Between a robot's cast motor housing and its rear cover, this seal has to keep out abrasive dust and water, including short immersion. Both rims follow the same rounded outline, about 264 mm wide and 215 mm high, with metal 8 to 9 mm wide; seven M6 screws stand about 13 mm inside the edge, each in a metal spacer ring 9 mm across that fixes the gap at 2 mm. The cover comes off for motor service, the faces are flat but the cover is a light aluminium casting with a 6 mm wall, and 2,000 seals are used a year.

A light cover can't press a hard gasket evenly between seven screws, so the seal must be soft. Closed-cell foam takes little force and doesn't soak up water.

The sheet is 3 mm thick. The spacer rings stop the cover at 2 mm, which squeezes the foam by a third however hard the screws are tightened.

The outside follows the housing's outline. The band is 22 mm wide, more than the metal rim needs, because it has to run round the screws. With holes 13 mm from the edge and 9 mm across, about 4 mm of foam remains on their inner side, so the gasket stays one closed ring and the spacers hold it in place.

All of it is one flat outline with a window and seven holes, so a steel-rule die cuts it in one stroke.

CAD program (build123d, mm):

```python
"""Rear gasket."""

from types import SimpleNamespace as Sizes
from build123d import *

WAYS = {"+x": (1, 0, 0), "-x": (-1, 0, 0), "+y": (0, 1, 0), "-y": (0, -1, 0), "+z": (0, 0, 1), "-z": (0, 0, -1)}
HERE = Location()


def facing(way, x=0, y=0, z=0):
    """A place whose z points that way, out of the metal."""
    return Plane((x, y, z), (0, 1, 0) if "x" in way else (1, 0, 0), WAYS[way]).location


def drilled(places, d, depth, seat=None, ream=False, through=True):
    """Plain holes. seat: diameter and height of a counterbore that stands on the place."""
    return Sizes(places=places, d=d, depth=depth, seat=seat, ream=ream, through=through, pitch=None)


GASKET = 3
SPACER = 9
BAY_BACK = -118
CASE_BACK = 186
ELBOW_ROWS = [(BAY_BACK, -116, 137, -78), (-42, -118, 143, -84), (34, -119, 146, -95), (110, -118, 147, -107), (CASE_BACK, -114, 146, -113)]  # x, right side, top, floor
ELBOW_LEFT = 146
REAR_GASKET_RIM = 22
REAR_SCREWS = [facing("-x", BAY_BACK, y, z) for y, z in ((-98, 76), (-62, 122), (92, 121), (133, 70), (133, 20), (30, -64), (-36, -64))]  # clear of the motors' way out


def outline(points):
    """A polygon; a third number rounds that corner."""
    area = sum(a[0] * b[1] - a[1] * b[0] for a, b in zip(points, [*points[1:], points[0]]))
    with BuildSketch() as sketch:
        Polygon(*[p[:2] for p in (points if area > 0 else points[::-1])], align=None)
        for x, y, radius in (p for p in points if len(p) > 2 and p[2]):
            fillet(sketch.vertices().sort_by_distance((x, y, 0))[0], radius)
    return sketch.sketch.face()


def inset_points(points, by, least=3):
    """The corners of an anticlockwise outline, moved inward."""
    corners, moved = [Vector(p[:2]) for p in points], []
    for k, (corner, (*_, radius)) in enumerate(zip(corners, points)):
        before, after = ((b - a).normalized().rotate(Axis.Z, 90) for a, b in ((corners[k - 1], corner), (corner, corners[(k + 1) % len(corners)])))
        at = corner + (before + after) * (by / (1 + before.dot(after)))
        moved.append((round(at.X, 2), round(at.Y, 2), radius and max(radius - by, least)))
    return moved


def spin(points, place=HERE, mode=Mode.ADD):
    """Revolves an outline of (radius, z) about the place's z."""
    revolve(place * (Plane.XZ * outline(points)), Axis.Z.located(place), mode=mode)


def cut_round(sections):
    """Cuts each line of (radius, z), revolved, at all of its places."""
    cutters = []
    for line, places in sections:
        with BuildPart(mode=Mode.PRIVATE) as cutter:
            spin([(0, line[0][1]), *line, (0, line[-1][1])])
        cutters += [place * cutter.part for place in places]
    if cutters:
        add(cutters, mode=Mode.SUBTRACT)


def hole_line(holes):
    r, floor = holes.d / 2, -holes.depth
    drill = [(r - holes.pitch / 2, floor - 2 * holes.pitch), (r - holes.pitch / 2, floor)] if holes.pitch and not holes.through else []
    seat = [(holes.seat[0] / 2, z) for z in (0, holes.seat[1])] if holes.seat else []
    return [*drill, (r, floor), (r, 0), *seat]


def cut_holes(sets):
    cut_round([(hole_line(holes), holes.places) for holes in sets])


def elbow_points(row, inset=0):
    """The housing's outline: a crowned right side that turns over a bevel into the roof."""
    _, right, top, floor = row
    return inset_points([(0, top, 0), (-86, top - 3, 30), (right + 7, top - 40, 56), (right - 2, 8, 500), (right + 2, floor + 3, 42), (0, floor, 0),
                         (ELBOW_LEFT, floor + 4, 44), (ELBOW_LEFT, top - 4, 34)], inset)


def flat(face, t, holes=(), windows=()):
    with BuildPart() as plate:
        extrude(face, t, dir=(0, 0, 1))
        for window in windows:
            extrude(window, t, dir=(0, 0, 1), mode=Mode.SUBTRACT)
        cut_holes(holes)
    return plate.part


def through(points, d, t):
    return drilled([Pos(x, y, t) for x, y in points], d, t)


holes = through([(p.position.Y, p.position.Z) for p in REAR_SCREWS], SPACER, GASKET)

result = flat(outline(elbow_points(ELBOW_ROWS[0])), GASKET, [holes], [outline(elbow_points(ELBOW_ROWS[0], REAR_GASKET_RIM))])
```
